Two upright plates form the frame of a robot's sack gripper. Design one part that serves on both sides. x is from the centreline, depth from the top edge.

- Decks, 224 wide, meet its top edge and, at depth 440, its bottom edge. Both have 9 mm holes at x = −60, 0 and 60, over the plate's middle.
- A slotted crossbar, 950 long, 80 high and 40 thick, lies on the inside, centred at depth 395 or, for tall loads, 315. Its M8 slot nuts are at x = ±85, 20 above and below.
- M6 screws hold a camera yoke at x = −96 and −62, depths 28 and 52; a valve block at x = −26 and 90, depth 34; a cable clip at x = 54, depth 230.
- Air fittings sit on both upright edges, M5 at depths 262 and 330. They are up to 96 high, centred on their screws, and reach up to 24 past the plate's inner face.
- Load: 3.4 kN along the plate, 300 N square to it at the lower deck.
- 800 a year; weight counts.

The plate is 224 × 440 × 16 mm in aluminium 6061-T6, about 4.2 kg.

The edges set the thickness. An M8 thread in the middle of a 16 mm edge keeps 4 mm of metal on each side, so the decks screw straight on and no angle brackets are needed. These threads are 17.5 mm deep. Bending is light: 300 N over 440 mm between two stiff decks gives 66 N m at each end, or 7 MPa.

Eight 9 mm holes give the crossbar its two heights. At the higher one it spans depths 275 to 355, and would run into air fittings on the M5 threads at 262 and 330, which reach down to 344. So each upright edge has a second pair of M5 threads 80 mm higher, at depths 182 and 250. For tall loads the fittings move up with the crossbar and end 11 mm above it; the hoses and cables beside them are then laid anew. The M6 threads go right through, so the same plate works on either side and a fitting can be screwed on from inside or outside. Some holes stay unused on one of the two, which costs less than a second part number.

It is milled from precision plate, which keeps the faces flat as bought. The four corners of the outline are rounded by 1 mm, the long edges, drawn sharp, are broken, and the edge threads are tapped in a jig.

CAD program (FreeCAD, mm):

```python
"""Side plate. y points up from the top of the upper deck, 20 above the plate's top edge: depth = -20 - y."""

import math
import FreeCAD as App
import Part
from FreeCAD import Vector


def corners(x, y, z=0):
    return [Vector(a * x, b * y, z) for a, b in ((-1, -1), (1, -1), (1, 1), (-1, 1))]


PITCH = {3: 0.5, 4: 0.7, 5: 0.8, 6: 1, 8: 1.25, 10: 1.5, 12: 1.75, 16: 2, 20: 2.5, 24: 3}
CLEAR = {3: 3.4, 4: 4.5, 5: 5.5, 6: 6.6, 8: 9, 10: 11, 12: 13.5, 16: 17.5, 20: 22, 24: 26}
FRAME, DECK, SIDE_THICK, SIDE_HEIGHT, SIDE_SCREW_X = 224, 20, 16, 440, (-60, 0, 60)
BAR = (40, 80)
BAR_Z = -415
BAR_SCREWS = corners(85, 20)
YOKE_SCREWS = [Vector(x, z, 0) for x in (-96, -62) for z in (-48, -72)]
TOOL_CLIP, CLIP_SCREW = Vector(72, -250, 0), Vector(-18, 0, 0)  # inside the near side plate
VALVES_AT = Vector(32, -42, 0)
VALVE_SCREWS = [Vector(-58, -12, 0), Vector(58, -12, 0)]
FLANK_Y = -316  # regulator and throttle
FLANK_SCREWS = [Vector(0, -34, 0), Vector(0, 34, 0)]


def through(places, d, thick):
    return [Part.makeCylinder(d / 2, thick, place) for place in places]


def tapped(at, way, d, depth, angle=140):
    """A blind tapped hole from at, going in along way: thread, core and drill point."""
    pitch = PITCH[d]
    core = (d - pitch) / 2
    drill = depth + 3 * pitch
    point = core * math.tan(math.radians(90 - angle / 2))
    return [Part.makeCylinder(d / 2, depth, at, way),
            Part.makeCylinder(core, drill - depth, at + way * depth, way),
            Part.makeCone(core, 0, point, at + way * drill, way)]


plate = Part.makeBox(FRAME, SIDE_HEIGHT, SIDE_THICK, Vector(-FRAME / 2, -DECK - SIDE_HEIGHT, 0))
upright = [e for e in plate.Edges if e.BoundBox.ZLength > SIDE_THICK / 2]
plate = plate.makeFillet(1, upright)

# the crossbar has a second, higher place
cuts = through([Vector(0, z, 0) + place for z in (BAR_Z, BAR_Z + BAR[1]) for place in BAR_SCREWS], CLEAR[8], SIDE_THICK)
cuts += through(YOKE_SCREWS + [VALVES_AT + place for place in VALVE_SCREWS] + [TOOL_CLIP + CLIP_SCREW], 6, SIDE_THICK)

for y, way in ((-DECK, Vector(0, -1, 0)), (-DECK - SIDE_HEIGHT, Vector(0, 1, 0))):
    for x in SIDE_SCREW_X:
        cuts += tapped(Vector(x, y, SIDE_THICK / 2), way, 8, 17.5)

# the air fittings move up with the crossbar
for side in (-1, 1):
    for rise in (0, BAR[1]):
        for place in FLANK_SCREWS:
            at = Vector(side * FRAME / 2, FLANK_Y + rise, SIDE_THICK / 2) + place
            cuts += tapped(at, Vector(-side, 0, 0), 5, 11)

result = plate.cut(cuts).removeSplitter()
Part.show(result)
```
